Each pole of a 25 kA breaker quenches its arc between steel plates, which this insulating part holds in the case. Datum: middle of its open front, z 0 at the underside of the copper strap; y runs toward the cable end; millimetres.

- Seven plates, 21 wide, 26 long and 1.5 thick, with undersides at z 8 to 38, every 5. They are loaded from the front; ribs of case and cover then keep them in.
- Strap: 20 wide and 3 thick, running through from front to back. An arc runner on it, 14 wide, extends to y 27.5.
- The contact arm, 5 wide, swings up and down in the plates' notches.
- Hot gas must escape at the back, into a slot 18 to 20.5 wide.
- Chamber: 25 wide, y −0.2 to 31.9, z 0 to 42.2.
- It has to withstand the arc without melting.
- 60,000 a year.

Next to an arc a thermoplastic would soften and let the plates go. Melamine is a thermoset: it does not melt, and it resists tracking. It is pressed from a weighed charge in a heated mould.

The holder is a U, open to the front, above and below, which leaves the arm and the arc a passage 18 mm wide. Seven grooves on each side take the plates. They are 1.7 mm high for plates of 1.5 mm, and 21.3 mm apart at their ends for a width of 21 mm. All open to the front, so the plates simply slide in.

The grooves stop 2.5 mm before the back wall, and gas can spread there behind the plates. Six windows, each 14 x 2.5 mm, let it out between the bars: 6 × 35 = 210 mm².

Below the U, cheeks reach down on both sides of the strap, 2.1 mm thick at the front and, with their draft, 1.4 mm at the back. They stand 20.4 mm apart at the front and 21.1 mm at the back, place the holder on the strap and shield the case's walls beside it.

The part in CadQuery (millimetres):

```python
"""Chute holder. y counts from the open front; the strap's underside lies at z 12, not at z 0 as in the brief. Its cheeks straddle the line strap, the plates slide into its grooves, and gas leaves between the bars at its back."""

from math import radians, tan
import cadquery as cq

DRAFT, SHUT_OFF = 0.6, 3  # of all mouldings, and where the halves of a mould slide on each other
SIDES = (-1, 1)
ROOF = 65
LUG_FLOOR = 7.5
LUG_SEAT = 4.5
BAR_T = 3
STRAP_SEAT = LUG_SEAT + LUG_FLOOR
STRAP_TOP = STRAP_SEAT + BAR_T
CHUTE_YS, CHUTE_HALF, CHUTE_GAP, CHUTE_CHEEK, CHUTE_BACK, CHUTE_TOP = (24, 55.7), 12.3, 9, 2.1, 3, 54
VENT_W = 14
VENT_H = 2.5
PLATE_ZS = [20 + 5 * i for i in range(7)]
PLATE_T = 1.5
PLATE_GROOVE = (1.7, 21.3, 26.2)  # high and wide at its end, and deep; ribs of case and cover keep the plates in


def around(middle, width):
    return (middle - width / 2, middle + width / 2)


def pad(zs, xs, ys, draft=DRAFT):
    """A drafted block, at full size on its root, the first of ys."""
    return (
        cq.Workplane("ZX", origin=(0, ys[0], 0))
        .center(sum(zs) / 2, sum(xs) / 2)
        .rect(abs(zs[1] - zs[0]), abs(xs[1] - xs[0]))
        .extrude(ys[1] - ys[0], taper=draft)
    )


def pocket(zs, xs, ys):
    """A drafted pocket, at the given size on its floor, the first of ys."""
    floor, mouth = ys
    lean = abs(floor - mouth) * tan(radians(DRAFT))
    return pad((zs[0] - lean, zs[1] + lean), (xs[0] - lean, xs[1] + lean), (mouth, floor))


CHUTE_DEPTH = CHUTE_YS[1] - CHUTE_YS[0]
CHUTE_BODY = ((STRAP_TOP + 0.3, CHUTE_TOP), around(0, 2 * CHUTE_HALF), (0, CHUTE_DEPTH))

holder = pad(*CHUTE_BODY, draft=SHUT_OFF)
for s in SIDES:
    holder = holder.union(
        pad((STRAP_SEAT, CHUTE_TOP), (s * CHUTE_HALF, s * (CHUTE_HALF - CHUTE_CHEEK)), (0, CHUTE_DEPTH))
    )
holder = holder.cut(pocket((0, ROOF), around(0, 2 * CHUTE_GAP), (CHUTE_DEPTH - CHUTE_BACK, 0)))
for z in PLATE_ZS:
    holder = holder.cut(pocket((z, z + PLATE_GROOVE[0]), around(0, PLATE_GROOVE[1]), (PLATE_GROOVE[2], 0)))
for low, high in zip(PLATE_ZS, PLATE_ZS[1:]):
    holder = holder.cut(
        pocket(around((low + PLATE_T + high) / 2, VENT_H), around(0, VENT_W), (CHUTE_DEPTH, CHUTE_DEPTH - CHUTE_BACK))
    )

result = holder
```
